We need a lid for a bin of plastic pellets. The bin's round drum is 478 mm outside and stands 81 mm above the housing's flat top; the lid rests on the drum's edge.

Two toggle latches, left and right, pull it down. Their catches are fixed to the lid's side. Each is 16 mm wide, sits between 29 and 41 mm above the flat top, and reaches out to 255 mm from the drum's axis.

The lid is lifted off by one person several times a day, and should go back on without aiming. It keeps out dust and chips that fall from above. Someone will put a 25 kg sack on it. 20 are needed every year.

Lifted by one person, it should be light: spun from DC01 sheet 2 thick, the lid weighs about 4.7 kg. Spinning gives a round cap without seams, and needs only a simple former for 20 a year.

Outside it is 490 in diameter, inside 486, which is 4 clear of the drum all round. It drops on easily, and the deep rim still centres it. The rim is 75 high. It ends 8 above the flat top, so the lid surely rests on the drum, and it reaches well below the latches' catches at 29, which need a wall behind them.

A 25 kg sack spread over the top stresses it by 3 x 3.3 x 250 / (8π x 2²) = 25 N/mm². The upper edge has an outside radius of 6, which suits spinning and hands. Powder coat is enough against rust, as the pellets don't normally touch the lid.

The part in CadQuery (millimetres):

```python
"""Bin lid. Its upper face lies on z = 0, which is 83 above the housing's flat top."""

import cadquery as cq

SHEET = 2
BIN_Z = (30, 992)
BIN_LID_D = 490
BIN_LID_TOP = 1075

rim = BIN_LID_TOP - BIN_Z[1] - 8
lid = (
    cq.Workplane("XY")
    .circle(BIN_LID_D / 2)
    .extrude(-rim)
    .faces(">Z")
    .edges()
    .fillet(3 * SHEET)
    .faces("<Z")
    .shell(-SHEET)
)

result = lid
```
